Design a live conductor, 50 mm high and on edge, for a busway section that repeats in line every 610 mm; 8,000 are needed a year. Each end laps the next section's identical conductor over 55 mm, clamped by an M12 bolt in a 23.5 mm insulating tube, 305 mm from mid-length and on the centre line. Supports at ±128 mm, each 30 mm thick, carry it on fixed stops 14 mm long, whose tops lie 19 mm below the centre line and are chamfered 2 mm at both ends; it must slide 8 mm each way on them and then stop. It carries 400 A at no more than 55 K over the room, and a short circuit pushes it sideways with 2.9 N per mm, over spans that alternate between 256 and 354 mm.

Identical conductors can lap in line only if their two ends are offset by one thickness. So the right end is cranked 4 mm at 15 degrees, starting at x = 192, clear of the supports even when the bar slides.

Two notches in the lower edge, 30 long and 6 deep, sit over the 14 mm stops and give ±8 of travel. Their corners have R2, and their rims are chamfered 0.5.

The short circuit sets the thickness. The moment over a support is 24 N m, and the notched section of 44 x 4 sees 24,200 / 117.3 = 206 MPa. That is over the yield of half-hard copper, about 200, but within the 1.5 times that IEC 60865 allows; 3 mm would see 367. At 400 A the full section runs at 2 A/mm².

I saw it from flat ETP copper, crank it to a finished length of 665, then drill, notch and tin it. The 24 mm joint holes are countersunk 0.3 on both faces, so no burr holds the lap open.

CAD program (build123d, mm):

```python
"""Bar. Phase or neutral conductor, on edge along x. Both lap faces lie on y = BAR_THICK / 2."""

from math import radians, tan
from build123d import *

SHEET = 1.5
BEND_R = 1.5
SUPPORT_X = 128
BAR_LENGTH = 665
BAR_WIDTH = 50
BAR_THICK = 4
BAR_EDGE_R = 1
JOINT_HOLE = 24  # single-bolt lap joint: takes the 23.5 insulating tube of an M12 bolt
HOLE_CHAMFER = 0.3  # on both faces: a burr would hold the lap open
JOINT_SPAN = 610
CRANK_X = 192
CRANK_ANGLE = 15
CRANK_R = 8
BAR_FLOAT = 8  # each way at both supports, for the heat growth of a run
KEY_LENGTH = 14
NOTCH_DEPTH = 6
NOTCH_R = 2
NOTCH_CHAMFER = 0.5
NOTCH_LENGTH = KEY_LENGTH + 2 * BAR_FLOAT
CRANK_RUN = BAR_THICK / tan(radians(CRANK_ANGLE))


def folded(plane, corners, thickness=SHEET, radius=BEND_R):
    """Section of a bent strip, from the corners of its middle line."""
    with BuildSketch(plane) as section:
        with BuildLine():
            FilletPolyline(*corners, radius=radius + thickness / 2)
        trace(line_width=thickness)
    return section.sketch


def bar_line():
    """Middle line of a bar, from above."""
    return [(-BAR_LENGTH / 2, 0), (CRANK_X, 0), (CRANK_X + CRANK_RUN, BAR_THICK), (BAR_LENGTH / 2, BAR_THICK)]


def bar_body(grown=0):
    """A cranked bar without its holes and notches, larger on every side by what it has grown."""
    plan = folded(Plane.XY, bar_line(), BAR_THICK + 2 * grown, CRANK_R - grown)
    with BuildPart() as body:
        extrude(plan, amount=BAR_WIDTH / 2 + grown, both=True)
        fillet(body.edges().filter_by(Axis.Y, reverse=True).filter_by(Axis.Z, reverse=True), BAR_EDGE_R + grown)
    return body.part


def notches(margin=0):
    """Outlines of a bar's two notches, larger on every side by the margin."""
    with BuildSketch(Plane.XZ) as outlines:
        with Locations((-SUPPORT_X, -BAR_WIDTH / 2), (SUPPORT_X, -BAR_WIDTH / 2)):
            RectangleRounded(NOTCH_LENGTH + 2 * margin, 2 * (NOTCH_DEPTH + margin), NOTCH_R + margin)
    return outlines.sketch


hole = JOINT_HOLE

with BuildPart() as bar:
    add(bar_body())
    extrude(notches(), amount=BAR_THICK, both=True, mode=Mode.SUBTRACT)
    rims = bar.edges(Select.NEW).filter_by(Axis.Y, reverse=True).group_by(Axis.Y)
    chamfer(rims[0] + rims[-1], NOTCH_CHAMFER)
    with Locations(Plane.XZ):
        with GridLocations(JOINT_SPAN, 0, 2, 1):
            Hole(hole / 2)
    chamfer(bar.edges(Select.LAST).filter_by(GeomType.CIRCLE), HOLE_CHAMFER)

result = bar.part
```
